- Job: keep dust out of the service socket on a servo motor's back. A fitter pulls the plug out by hand, without a tool, and pushes it in again.
- Datum: the floor of the well around the socket.
- Well: 8.6 × 12.2 mm at the floor, corner radius 2 mm, opening by 2° a side, 7.3 mm deep.
- Socket: 2.9 × 7.5 mm in the middle, standing 1.5 mm above the floor. Nothing may press on it. It comes through a window of 3.9 × 9.1 mm in the floor.
- The collar around the well is 1.9 mm thick at the floor and 1.4 mm at its rim. On one short side its rim has a notch 4.6 mm wide and 1.5 mm deep.
- The plug may not stand above the collar.
- Surroundings: dusty, no wash-down, metal at up to 75 °C.
- Number: 20,000 a year.

The plug has to squeeze into a die-cast well again and again and stay soft beside warm metal, so it is moulded in silicone.

It follows the well's taper but is 0.25 mm larger all round; that squeeze holds and seals it. A solid block would be stiff and would sit on the socket. I make it a cup with walls of 1.4 mm at the rim and a 1.5 mm top. Its rim stands on the well's floor around the socket, and the walls can give inward.

The top ends flush with the collar. For the fingers, a tab 4 mm wide and 1.5 mm thick lies in the collar's notch and reaches nearly 2 mm past the collar, where a nail gets under it.

The mould parts at the outer face, and its core forms the cup, so the tapered walls leave it freely.

The part in FreeCAD (millimetres):

```python
"""Port plug."""

import math
import FreeCAD as App
import Part
from FreeCAD import Vector

COVER_BACK = -75.2
COLLAR_BACK = -82.5
WELL_SIZE = (8.6, 12.2)
PLUG_WALL, PLUG_GRIP, PLUG_TAB = 1.4, 0.25, (4, 3.6, 1.5)


def profile(size, r, grow=0, z=0):
    """A centred rectangle with rounded corners, grown by so much all round."""
    x, y = size[0] / 2 - r, size[1] / 2 - r
    bends = []
    for k, (cx, cy) in enumerate([(-x, -y), (x, -y), (x, y), (-x, y)]):
        angles = [math.radians(180 + 90 * k + turn) for turn in (0, 45, 90)]
        bends.append([Vector(cx + (r + grow) * math.cos(a), cy + (r + grow) * math.sin(a), z) for a in angles])
    edges = []
    for bend, following in zip(bends, bends[1:] + bends[:1]):
        edges.append(Part.Arc(*bend).toShape())
        edges.append(Part.LineSegment(bend[2], following[0]).toShape())
    return Part.Wire(edges)


def drafted(size, r, z0, z1, draft, grow=0, round_end=0):
    """A prism that has the outline at z0 and narrows by the draft toward z1, where its edge may be rounded."""
    shrink = abs(z1 - z0) * math.tan(math.radians(draft))
    prism = Part.makeLoft([profile(size, r, grow, z0), profile(size, r, grow - shrink, z1)], True, True)
    if round_end:
        prism = prism.makeFillet(round_end, [e for e in prism.Edges if abs(e.CenterOfMass.z - z1) < 1e-4])
    return prism


def make_port_plug():
    """A rubber cup over the USB socket; its rim, z = 0, stands on the floor of the well, which opens toward -z."""
    depth = COLLAR_BACK - COVER_BACK
    plug = drafted(WELL_SIZE, 2, 0, depth, -2, grow=PLUG_GRIP)
    tab = Part.makeBox(*PLUG_TAB, Vector(-PLUG_TAB[0] / 2, WELL_SIZE[1] / 2, depth))
    cavity = drafted(WELL_SIZE, 2, 0, depth + PLUG_TAB[2], 1, grow=PLUG_GRIP - PLUG_WALL, round_end=0.5)
    return plug.fuse(tab).removeSplitter().cut(cavity).removeSplitter()


result = make_port_plug()
Part.show(result)
```
